Design the floor of an instrument cabinet. Positions are x from the frame's left face and y from its front face, in mm.

1. It rests on three 25 mm wide bearers centred at x 62, 352 and 525, inside a clear plan of x 25 to 575 and y 25 to 455.
2. M6 threads in every bearer at y 50 and 420 hold it down. Further M6 screws at x 62 and 352, y 100 and 250, hold a heavy chamber's stands through it.
3. Provide M5 threads, reached from above only, for a 3 kg generator (x 400 and 550, y 99 and 289), a 5 kg switchgear plate (x 388 and 558, y 356) and a pipe support (x 186 and 228, y 438).
4. Two 120 mm fans stand on it at x 145 and 269, y 175, with M4 screws 105 mm apart. They draw room air from below, past a finger-safe opening.
5. Indoor use; 200 a year.

Galvanised sheet, 2 mm thick, needs no paint and leaves the laser with every hole in place. The plate measures 548 × 428 mm, which leaves 1 mm to the frame on each side.

The chamber's screws pass through 6.6 mm holes directly over the bearers, so its weight only squeezes the sheet. The lighter units stand partly between bearers. A 15 mm lip folded up along the front and the back stiffens those edges across the 290 mm span.

Threads cut in 2 mm sheet would hold only two and a half turns of M5. Eight 6.4 mm holes therefore take clinch nuts, pressed in from below, and the units can be screwed down from above.

Under each fan, 6 mm holes at 8 mm pitch fill a round field. They keep fingers out and open about 44% of the sheet, with 2 mm left between holes.

The part in build123d (millimetres):

```python
"""Floor. The origin is the middle of its underside, at x 300 and y 240 in the brief; z points up."""

from math import hypot
from build123d import *

WIDTH = 600
DEPTH = 480
MID_X = WIDTH / 2
MID_Y = DEPTH / 2
POST = 25
OPEN_W = WIDTH - 2 * POST
OPEN_D = DEPTH - 2 * POST
BEARER_XS, FLOOR_SCREW_YS = (62, 352, 525), (50, 420)
GRILLE_HOLE, GRILLE_PITCH, INTAKE_PITCH = 6, 8.5, 8
FLOOR_T, FLOOR_W, FLOOR_D, FLOOR_LIP = 2, OPEN_W - 2, OPEN_D - 2, 15
DOOR_X = 207
CHAMBER_FANS = [(DOOR_X + u, 175) for u in (-62, 62)]  # x and y of their centres, from the frame's left and front faces
BAR_YS = (64, 286)
STAND_HOLE = 18
STAND_YS = (BAR_YS[0] + STAND_HOLE, BAR_YS[1] - STAND_HOLE)
STAND_SCREW_YS = (STAND_YS[0] + STAND_HOLE, STAND_YS[1] - STAND_HOLE)
SADDLE_Y = 438
SADDLE_SCREW_U = 21
GEN_X = 475
GEN_Y = 194
GEN_SCREWS = [(s * 75, t * 95) for t in (-1, 1) for s in (-1, 1)]
FAN = 80
FAN_CENTRES = 71.5
CHAMBER_FAN = 120
CHAMBER_FAN_CENTRES = 105
FAN_WALL = 2
GEAR_W = 204
GEAR_Y = 342
GEAR_X = WIDTH - POST - GEAR_W / 2
GEAR_SCREWS = [(-85, 14), (85, 14)]
CLEAR = {3: 3.4, 4: 4.5, 5: 5.5, 6: 6.6, 8: 9, 10: 10.5, 12: 12.5}
CLINCH = {3: (4.2, 6.3, 1.5), 4: (5.4, 7.9, 2), 5: (6.4, 8.7, 2), 6: (8.7, 11, 4)}
CUT = Mode.SUBTRACT


def plane_at(start, end, axis):
    low, high = sorted((start, end))
    return {"X": Plane.YZ.offset(low), "Y": Plane.XZ.offset(-high), "Z": Plane.XY.offset(low)}[axis]


def along(sketch, start, end, axis="Z", mode=Mode.ADD):
    plane = plane_at(start, end, axis)
    extrude(plane * sketch, amount=abs(end - start), dir=plane.z_dir, mode=mode)


def rod(d, start, end, at=((0, 0),), axis="Z", mode=Mode.ADD):
    with Locations(plane_at(start, end, axis)), Locations(*at):
        Cylinder(d / 2, abs(end - start), align=(Align.CENTER, Align.CENTER, Align.MIN), mode=mode)


def hole(d, start, end, at=((0, 0),), axis="Z"):
    rod(d, start, end, at, axis, CUT)


def folded(line, t, start, end, axis):
    """Sheet of thickness t along a middle line with square turns, bent to an inside radius of t."""
    points = [Vector(p) for p in line]
    normals = [(b - a).normalized().rotate(Axis.Z, 90) for a, b in zip(points, points[1:])]
    shifts = [normals[0], *(a + b for a, b in zip(normals, normals[1:])), normals[-1]]
    left, right = ([p + s * side * t / 2 for p, s in zip(points, shifts)] for side in (1, -1))
    with BuildSketch() as section:
        Polygon(*right, *left[::-1], align=None)
        for k in range(1, len(points) - 1):
            inside, outside = (left, right) if normals[k - 1].cross(normals[k]).Z > 0 else (right, left)
            fillet(section.vertices().sort_by_distance(inside[k])[0], t)
            fillet(section.vertices().sort_by_distance(outside[k])[0], 2 * t)
    along(section.sketch, start, end, axis)


def grid(pitch, columns, rows, centre=(0, 0), rise=None):
    return [(centre[0] + (i - (columns - 1) / 2) * pitch, centre[1] + (j - (rows - 1) / 2) * (rise or pitch)) for j in range(rows) for i in range(columns)]


def shifted(points, by):
    return [(u + by[0], v + by[1]) for u, v in points]


def pair(u, v=0):
    return [(-u, v), (u, v)]


FAN_HOLES, CHAMBER_FAN_HOLES = grid(FAN_CENTRES, 2, 2), grid(CHAMBER_FAN_CENTRES, 2, 2)


def fan_grille(centre, start, end, axis="Z", width=FAN, screws=FAN_HOLES, pitch=GRILLE_PITCH):
    reach = (width - GRILLE_HOLE) / 2 - FAN_WALL
    count = 2 * int(reach / pitch) + 1
    hole(GRILLE_HOLE, start, end, shifted([p for p in grid(pitch, count, count) if hypot(*p) < reach + 0.5], centre), axis)
    hole(CLEAR[4], start, end, shifted(screws, centre), axis)


FLOOR_SCREWS = [(x, y) for y in FLOOR_SCREW_YS for x in BEARER_XS]
STAND_SCREWS = [(x, y) for y in STAND_SCREW_YS for x in BEARER_XS[:2]]
GEN_FEET, GEAR_FEET = shifted(GEN_SCREWS, (GEN_X, GEN_Y)), shifted(GEAR_SCREWS, (GEAR_X, GEAR_Y))
SADDLE_SCREWS = shifted(pair(SADDLE_SCREW_U), (DOOR_X, SADDLE_Y))

edge = (FLOOR_D - FLOOR_T) / 2
with BuildPart() as part:
    folded([(-edge, FLOOR_LIP), (-edge, FLOOR_T / 2), (edge, FLOOR_T / 2), (edge, FLOOR_LIP)], FLOOR_T, -FLOOR_W / 2, FLOOR_W / 2, "X")
    hole(CLEAR[6], 0, FLOOR_T, shifted(FLOOR_SCREWS + STAND_SCREWS, (-MID_X, -MID_Y)))
    hole(CLINCH[5][0], 0, FLOOR_T, shifted(GEN_FEET + GEAR_FEET + SADDLE_SCREWS, (-MID_X, -MID_Y)))
    for centre in shifted(CHAMBER_FANS, (-MID_X, -MID_Y)):
        fan_grille(centre, 0, FLOOR_T, "Z", CHAMBER_FAN, CHAMBER_FAN_HOLES, INTAKE_PITCH)

result = part.part
```
